Each front wheel of a small robot car steers about a fixed upright pin; we need 6,000 of these a year.

The pin stands on a plastic plate 3 thick, in a 3.03 hole, and a standard M3 nut can go underneath. Taking the plate's top as zero, the steering knuckle fills 0.6 to 8.1 and has a 4.1 bore. It must turn freely, without oil, yet not lift off, and a learner with a spanner must not be able to clamp it tight. The deck is at height 22. Below the plate, keep within 5 mm.

The wheel's centre is 15.5 to the side of the pin. A hand pressing on the car puts 10 N up through it.

The knuckle has to stay free however hard the nut is turned, so the pin sets the gap and not the learner. A 4 mm journal, 7.7 long, stands 0.2 taller than the knuckle, which is the knuckle's play. A lock nut tightens on the journal's shoulder and never clamps the knuckle.

Under the journal a 5.5 flange, 0.5 thick, rests on the plate and keeps the knuckle off it. Below that a 3 mm stud 6 long passes through the plate, with 3 left for the M3 nut.

Stainless 303 turns well, doesn't rust and is smooth enough to run dry. The wheel's load gives 10 x 15.5 = 155 N·mm. If the 3 mm stud took all of it, the stress in the core of its M3 thread, 2.39 across, would be 155 / 1.34 = 116 MPa, about half of the 240 MPa at which 303 yields.

The upper 3 mm end is 4.6 long. Its first 0.9 is relieved to 2.3, so that the thread can be cut right up and the nut seats on the shoulder.

The part in build123d (millimetres):

```python
"""Kingpin. The knuckle turns on its journal; the lock nut is tightened on its shoulder, and leaves the knuckle free.

The pin stands on z = 0, which is 6 below the plate's top. The heights named _Z and _TOP are from the floor, 11 below the plate's top."""

from build123d import *

LEAD_IN = 0.2
PLATE_T = 3
DECK_Z = 33
LONG_POST_H = 25
STEER_PLATE_Z = DECK_Z - LONG_POST_H
STEER_PLATE_TOP = STEER_PLATE_Z + PLATE_T
POST_D = 5.5
STUD_D = 3
STUD_L = 6
KINGPIN_D, KINGPIN_FLANGE_T, KINGPIN_RELIEF, KINGPIN_THREAD_L = 4, 0.5, (2.3, 0.9), 3.7
KNUCKLE_TOP = 19.1
KINGPIN_TOP = KNUCKLE_TOP + 0.1
STUD_Z = STEER_PLATE_TOP - STUD_L
KINGPIN_STEPS = [(STUD_D, STUD_L), (POST_D, KINGPIN_FLANGE_T), (KINGPIN_D, KINGPIN_TOP - STEER_PLATE_TOP - KINGPIN_FLANGE_T),
                 (STUD_D, KINGPIN_RELIEF[1] + KINGPIN_THREAD_L)]


def turned(steps):
    """A stepped pin on z = 0; its ends, and each step below the bar's size, are chamfered."""
    bar, z, outline = max(d for d, _ in steps), 0, []
    for (d, length), (below, _), (above, _) in zip(steps, [(0, 0)] + steps, steps[1:] + [(0, 0)]):
        r, chamfered = d / 2, lambda neighbour: neighbour < d and (d < bar or not neighbour)
        outline += [(r - LEAD_IN, z), (r, z + LEAD_IN)] if chamfered(below) else [(r, z)]
        z += length
        outline += [(r, z - LEAD_IN), (r - LEAD_IN, z)] if chamfered(above) else [(r, z)]
    with BuildPart(mode=Mode.PRIVATE) as pin:
        with BuildSketch(Plane.XZ):
            Polygon((0, 0), *outline, (0, z), align=None)
        revolve(axis=Axis.Z)
    return pin.part


relief_d, relief_w = KINGPIN_RELIEF
with BuildPart() as kingpin:
    add(turned(KINGPIN_STEPS))
    with BuildSketch(Plane.XY.offset(KINGPIN_TOP - STUD_Z)):  # the thread's relief
        Circle(KINGPIN_D / 2)
        Circle(relief_d / 2, mode=Mode.SUBTRACT)
    extrude(amount=relief_w, mode=Mode.SUBTRACT)

result = kingpin.part
```
